Customers connect cooling water to a generator through 3/8 NPT female ports that stand out of its rear panel. Each port screws into a brass block behind the 2 mm panel, with the block's face as datum: M16 x 1.5 thread, 23 mm deep, and an O-ring seat 20 mm across that the port must cover. It passes through a 23 mm hole in the panel. Four screw heads, 9.5 mm across, sit round it on a 24 mm square and reach 5.7 mm from the datum. Hose fittings are tightened to 14 N·m and changed in service, and the port must stay in its block when one is undone. It carries at least 7.5 L/min at 5 to 35 °C and up to 4.1 bar, and aluminium may not be wetted. Production takes 1,200 a year, two for each generator.

Hose fittings come and go on this part, and a taper thread wedges it open each time. It is turned from 316 hexagon bar, which resists the water and is strong enough for the 2.5 mm wall left outside the pipe thread at the flats. The 22 mm flats come with the bar and let a second spanner hold the port.

The hexagon's corners reach 12.7 mm from the axis, but the screw heads come in to 12.2 mm. A round collar, 21.8 mm across and 6.5 mm high, lifts the hexagon 0.8 mm above the heads so that it can turn. The collar also passes the panel hole and covers the 20 mm O-ring seat.

The M16 stub is 20 mm long, so its shoulder seats before it reaches the end of the thread. Thread locker on it holds the port when a fitting is undone. Under the shoulder a 13.6 mm relief gives the threading tool its run-out. With the 10 mm bore it is the weakest section: 14,000 N·mm / 350 mm³ = 40 MPa in shear.

The model, in build123d:

```python
"""Water port."""

from build123d import *

PORT_HEX, PORT_LENGTH = 22, 24
NPT_D = 16.9
NPT_MINOR = 14.95
NPT_TAPER = 1 / 16
NPT_DEPTH, NPT_PILOT = 13, (13.5, 17)
PORT_COLLAR, PORT_CHAMFER, PORT_CORNERS = (21.8, 6.5), 1.2, 25.6  # the collar lets the hexagon turn over the screw heads
PORT_THREAD = 16
PORT_STUB = 20
PORT_RELIEF = (13.6, 3)
BORE = 10


def turned(*profile, mode=Mode.ADD):
    """A closed profile of (diameter, z), revolved about z."""
    with BuildSketch(Plane.XZ) as section:
        Polygon(*[(d / 2, z) for d, z in profile], align=None)
    revolve(section.sketch, Axis.Z, mode=mode)


(neck, relief), (collar, rise), (pilot, floor), bar = PORT_RELIEF, PORT_COLLAR, NPT_PILOT, PORT_CORNERS
taper = [(d - z * NPT_TAPER, z) for d, z in ((NPT_D, 0), (NPT_D, NPT_DEPTH), (NPT_MINOR, NPT_DEPTH), (NPT_MINOR, floor))]
with BuildPart() as port:
    turned((BORE, -PORT_STUB), (neck, -PORT_STUB), (PORT_THREAD, PORT_CHAMFER - PORT_STUB), (PORT_THREAD, -relief),
           (neck, -relief), (neck, 0), (collar, 0), (collar, rise), (bar, rise), (bar, PORT_LENGTH - PORT_CHAMFER),
           (collar, PORT_LENGTH), (BORE, PORT_LENGTH))
    with BuildSketch():
        RegularPolygon(PORT_HEX / 2, 6, major_radius=False)
    extrude(amount=PORT_LENGTH, both=True, mode=Mode.INTERSECT)
    turned(*[(d, PORT_LENGTH - z) for d, z in [(0, 0), *taper, (pilot, floor), (0, floor + 0.3 * pilot)]], mode=Mode.SUBTRACT)

result = port.part
```
